A 5.5 kg battery slides forward into the robot on a tray, under a strap, until it meets a lip. Your part keeps it from sliding back out.

The battery's back face is the datum. It is 160 mm wide, and its case may vary by a millimetre or two in length. Its underside lies 1.5 mm above the 6 mm steel chassis, and its lower edge is rounded by 4 mm. The chassis has two M4 threads, 32 mm behind the face and 10 mm to each side of the middle; at least 80 mm of plate is free behind it. The battery's plug sits 50 mm to one side and 60 mm up, and must stay reachable. Braking on a ramp pushes with up to 20 N. A caretaker removes the part through a door, with a hex key. We need 120 a year.

This is a small angle with one leg on the chassis and one against the battery. It is laser-cut and bent from 2 mm DC01, then powder coated.

The upright leg is 44 mm wide and 25 mm high. That reaches well above the battery's rounded lower edge, yet stays clear of the plug. If all 20 N acts at the top, the bend sees about 0.5 N m, or 17 MPa over 44 × 2 mm.

The two screw holes are slots, 4.5 mm wide with 4 mm of travel. The stop is pushed up against the battery before it is tightened, so it takes up the variation in the case and leaves no rattle. The free corners are rounded to 5 mm for the hands that reach in.

The part in build123d (millimetres):

```python
"""Battery stop. Pushed up against the battery's back in its slots, and screwed tight."""

from build123d import *

CLEAR = {2: 2.4, 2.5: 2.9, 3: 3.4, 4: 4.5, 5: 5.5, 6: 6.6, 8: 9}  # ISO 273 clearance holes
BATTERY_LIP, BATTERY_STOP, BATTERY_STOP_SCREW = 25, (44, 44), (10, 32)
LIGHT_T = 2


def block(x, y, z, mode=Mode.ADD):
    """A box between two values on each axis."""
    with Locations((sum(x) / 2, sum(y) / 2, sum(z) / 2)):
        Box(abs(x[1] - x[0]), abs(y[1] - y[0]), abs(z[1] - z[0]), mode=mode)


def about(size, middle=0):
    return middle - size / 2, middle + size / 2


def pierce(d, points):
    """Round holes in the sketch at hand."""
    with Locations(*points):
        Circle(d / 2, mode=Mode.SUBTRACT)


def bend_size(t):
    """Outer radius of a bend in sheet of that thickness."""
    return 2 * t + 1


def flange(point, heading, width, t, leg):
    """A right-angle bend up from the flat on z = 0, whose outer face lies at point and looks along heading.
    leg: a sketch with x along the bend and y the height."""
    r = bend_size(t)
    with BuildPart() as wing:
        with BuildSketch(Plane.XZ):
            with Locations((-r, r)):
                Circle(r)
                Circle(r - t, mode=Mode.SUBTRACT)
                Rectangle(r, r, align=(Align.MIN, Align.MAX), mode=Mode.INTERSECT)
        extrude(amount=width / 2, both=True)
        with BuildSketch(Plane.YZ):
            add(leg)
            Rectangle(width + 1, 2 * r, mode=Mode.SUBTRACT)
        extrude(amount=-t)
    add(Location(point, heading) * wing.part)


def leg_of(width, height, corner, d=0, holes=()):
    with BuildSketch() as leg:
        Rectangle(width, height, align=(Align.CENTER, Align.MIN))
        fillet(leg.vertices().group_by(Axis.Y)[-1], corner)
        if holes:
            pierce(d, holes)
    return leg.sketch


(width, length), (x, y) = BATTERY_STOP, BATTERY_STOP_SCREW
with BuildPart() as stop:
    block(about(width), (bend_size(LIGHT_T), length), (0, LIGHT_T))
    fillet(stop.edges().filter_by(Axis.Z).group_by(Axis.Y)[-1], 5)
    with BuildSketch():
        with Locations((-x, y), (x, y)):
            SlotCenterToCenter(4, CLEAR[4], rotation=90)
    extrude(amount=LIGHT_T, mode=Mode.SUBTRACT)
    flange((0, 0), -90, width, LIGHT_T, leg_of(width, BATTERY_LIP, 5))

result = stop.part
```
